- Stiffens the welded corner where a swinging arm's tube ends against a flat steel face that carries a cable pulley.
- Datum: the corner itself, on the arm's centre plane, where the tube's top line meets the face.
- Tube: 60.3 mm diameter, 3.6 wall, top line rising 6° away from the face.
- Face: 51.4 mm wide, rising from the datum at 124°. It is flat for 35 mm, then curves away.
- Load: the cable pulls the pulley down with up to 3.6 kN, 94 mm from the joint's centre, so the top of the joint is in tension. The load repeats with every stroke.
- Room above is free. Painted after welding.
- 1,500 a year.

The joint sees at most 3,600 × 94 mm = 338 Nm, or about 39 MPa in the tube. That is low, but it comes back with every stroke and pulls on the weld at the top, where the corner opens. A rib there gives the tension a second path.

A triangle is enough, with its inner corner cut off. It runs 34 mm up the face, which uses the flat and stops 1 mm before the curve, so its edge can stay straight. Along the tube it runs 28 mm. The two edges enclose 118°, the angle between face and tube.

Left sharp, that inner corner would sit right where the seam between tube and face runs. It would ride on the bead, or break the seam where it is pulled hardest. So the corner is cut off from 8 mm along one edge to 8 mm along the other. That clears a seam with 4 mm legs and leaves 26 mm to weld on the face and 20 mm on the tube.

I cut it by laser from 6 mm S235 plate. That thickness allows a fillet weld on both sides, and it sits on the tube's crown, where the tension is highest.

The part in CadQuery (millimetres):

```python
"""Tail rib. The origin is at the corner of tube and face, but on one side of the plate: the arm's centre plane is at Z = 3."""

from math import cos, radians, sin
import cadquery as cq


def polar(r, angle):
    return (r * cos(radians(angle)), r * sin(radians(angle)))


PLATE = 6
TAIL_SLOPE = 6
GUARD_TO = 34
TAIL_RIB = (34, 28)
CORNER_CUT = 8  # along both edges, clears the seam between tube and face

corners = [polar(CORNER_CUT, TAIL_SLOPE), polar(TAIL_RIB[1], TAIL_SLOPE),
           polar(TAIL_RIB[0], GUARD_TO + 90), polar(CORNER_CUT, GUARD_TO + 90)]
thickness = PLATE

result = cq.Workplane("XY").polyline(corners).close().extrude(thickness)
```
